Design the part that anchors either end of a scissor jack: one stands on an 80 mm wide steel tube, another hangs under a 50 mm wide one. Two pairs of 3 mm steel arms straddle it, the inner pair 51 mm apart and the outer pair 62.5 mm, with round eyes of 25 mm. They turn on two stainless trunnions, one on each side of your part. A trunnion is 13.76 mm in diameter, bears 9.5 mm beyond your part and ends in a 2.5 mm head; an M8 × 25 screw goes through it. The pivot axis must lie 20 mm from the tube. If the lift jams, the jack presses with 4.2 kN. Mud and rain reach it, and we need 48 a year.

A solid steel block does this with few cuts. It is sawn from flat bar, 50 mm wide to sit just inside the inner arms, 30 mm long and 32 mm high, and welded to its tube. With the axis 20 mm up, the 12.5 mm radius of the eyes clears the tube by 7.5 mm.

The screws alone shouldn't carry the load sideways. Each side therefore has a milled seat, 13.8 mm across and 2 mm deep, that takes the trunnion's end. Half of 4.2 kN on 13.8 × 2 mm is 76 MPa, which mild steel bears easily. The screw then mainly clamps.

One M8 thread is tapped right through, so both seats share an axis. The screw reaches 13 mm into the block, 11 of them in thread below the seat. Seats and thread are masked when the weldment is powder coated.

CAD program (build123d, mm):

```python
"""Jack foot."""

from functools import cache
from build123d import *

X = Vector(1, 0, 0)
UP = (Align.CENTER, Align.CENTER, Align.MIN)
BOTH = (-1, 1)
JACK_BLOCK, JACK_FOOT, JACK_PIN_HEIGHT = 50, (30, 32), 20
TRUNNION = (13.8, 9.5)
TRUNNION_SEAT = 2


def on(at, way, x=None):
    """The place at a point whose z points along way."""
    return Plane(origin=Vector(at), z_dir=way, x_dir=x).location


def block(xs, ys, zs, mode=Mode.ADD):
    with Locations((sum(xs) / 2, sum(ys) / 2, sum(zs) / 2)):
        Box(abs(xs[1] - xs[0]), abs(ys[1] - ys[0]), abs(zs[1] - zs[0]), mode=mode)


def boss(d, length, way, *spots, mode=Mode.ADD):
    with Locations(*[on(at, way) for at in spots]):
        Cylinder(d / 2, length, align=UP, mode=mode)


def bore(d, depth, way, *spots):
    boss(d, depth, way, *spots, mode=Mode.SUBTRACT)


def trunnion_seats(width):
    """An M8 thread along the x axis, with a seat at each end."""
    bore(8, width, X, (-width / 2, 0, 0))
    for s in BOTH:
        bore(TRUNNION[0], TRUNNION_SEAT, X * -s, (s * width / 2, 0, 0))


@cache
def make_jack_foot():
    """Its pivot is the x axis; it stands on -z."""
    with BuildPart() as foot:
        block((-JACK_BLOCK / 2, JACK_BLOCK / 2), (-JACK_FOOT[0] / 2, JACK_FOOT[0] / 2), (-JACK_PIN_HEIGHT, JACK_FOOT[1] - JACK_PIN_HEIGHT))
        trunnion_seats(JACK_BLOCK)
    return foot.part


result = make_jack_foot()
```
